The carrier takes the torque of three planet gears to a gripper's output. It turns about the main axis; z is from the actuator's rear face.

- Peak torque 3.6 N·m, or 133 N at each planet
- Planets run on 3 × 10 × 4 bearings with front faces at z = 33.9, on a 9 mm radius at 0°, 120° and 240°; their 2.99 mm pins run on forward and must be fixed here
- Output bearing: inner ring 30 mm bore, z = 35.2 to 40.2, to be clamped from the front by a flange whose rear face is at z = 39.2
- The flange's three M2.5 screws are at radius 6.5, at 60°, 180° and 300°
- A cage plate's 5 mm posts, tapped M2, end at z = 34.3, at radius 12 and the same three angles
- The sun gear, 4.4 mm across, reaches z = 35.6
- A fixed 35 mm bore surrounds z = 33.9 to 35.2
- Yearly need: 300

Planets share load only if their pins stand true to the bearing. The journal is turned first, and the pin holes are then reamed with it held in soft jaws, to a position of 0.012 mm. 7075 is strong enough to hold a press fit around the pins: the holes are 2.98 mm, 0.01 mm tight, and 5.2 mm long.

The journal is 29.98 mm. A 33 mm collar behind it supports the bearing's inner ring and clears the fixed bore by 1 mm all round. The body stops at z = 39.1, 0.1 mm short of the flange, so the screws clamp the bearing ring and not the carrier.

Small bosses, 5 mm across and 0.4 mm high, touch only the inner rings of the planet bearings. The M2 screw heads sink 2.2 mm so that the flange can lie over them. A 6 mm hole clears the sun.

CAD program (FreeCAD, mm):

```python
"""Carrier."""

import math
import FreeCAD as App
import Part
from FreeCAD import Vector

PIN_PRESS = 0.01
BEARING_BOND = 0.02  # play at a turned bearing seat, filled by retaining compound
LEAD_IN = 0.3
CLEAR = {1.6: 1.8, 2: 2.4, 2.5: 2.9, 3: 3.4}
CAP_BORE_D = 4.2  # counterbore for M2, ISO 4762
HOUSING_TOP = 41
LIP_T = 0.8
OUTPUT_BORE = 30
OUTPUT_B = 5
OUTPUT_TOP = HOUSING_TOP - LIP_T
OUTPUT_Z = OUTPUT_TOP - OUTPUT_B
MODULE = 0.3
SUN_TEETH = 12
PLANET_TEETH = 48
PLANET_R, PLANET_ANGLES = MODULE * (SUN_TEETH + PLANET_TEETH) / 2, (0, 120, 240)
PLANET_BEARING = (3, 10, 4)  # 623: bore, outside, width
PLANET_Z = 29.9
PLANET_TOP = PLANET_Z + PLANET_BEARING[2]
PIN_D = 2.99
THRUST_BOSS_D, THRUST_BOSS_H = 5, 0.4
CARRIER_D, CARRIER_TOP, CARRIER_HOLE_D = 33, 39.1, 6
CARRIER_Z = PLANET_TOP + THRUST_BOSS_H
POST_R = 12
POST_ANGLES = (60, 180, 300)
POST_BORE_DEPTH = 2.2
FLANGE_SCREW_R = 6.5


def polar(r, angle):
    return (r * math.cos(math.radians(angle)), r * math.sin(math.radians(angle)))


def cylinder(d, z0, z1, at=(0, 0)):
    """An upright cylinder from z0 to z1."""
    return Part.makeCylinder(d / 2, z1 - z0, Vector(at[0], at[1], z0))


def hole(d, at=(0, 0)):
    """The cutter for a hole through the whole carrier."""
    return cylinder(d, PLANET_TOP - 1, CARRIER_TOP + 1, at)


C = LEAD_IN
PIN_AT = [polar(PLANET_R, a) for a in PLANET_ANGLES]
POST_AT = [polar(POST_R, a) for a in POST_ANGLES]
FLANGE_SCREW_AT = [polar(FLANGE_SCREW_R, a) for a in POST_ANGLES]
JOURNAL_R = (OUTPUT_BORE - BEARING_BOND) / 2

flange = cylinder(CARRIER_D, CARRIER_Z, OUTPUT_Z)
journal = cylinder(2 * JOURNAL_R, OUTPUT_Z, CARRIER_TOP - C)
lead_in = Part.makeCone(JOURNAL_R, JOURNAL_R - C, C, Vector(0, 0, CARRIER_TOP - C))
bosses = [cylinder(THRUST_BOSS_D, PLANET_TOP, CARRIER_Z, p) for p in PIN_AT]
carrier = flange.multiFuse([journal, lead_in] + bosses).removeSplitter()

holes = [hole(CARRIER_HOLE_D)]
holes += [hole(PIN_D - PIN_PRESS, p) for p in PIN_AT]
for p in POST_AT:
    holes.append(hole(CLEAR[2], p))
    holes.append(cylinder(CAP_BORE_D, CARRIER_TOP - POST_BORE_DEPTH, CARRIER_TOP + 1, p))
holes += [hole(2.5, p) for p in FLANGE_SCREW_AT]  # M2.5
carrier = carrier.cut(holes).removeSplitter()

result = carrier
Part.show(result)
```
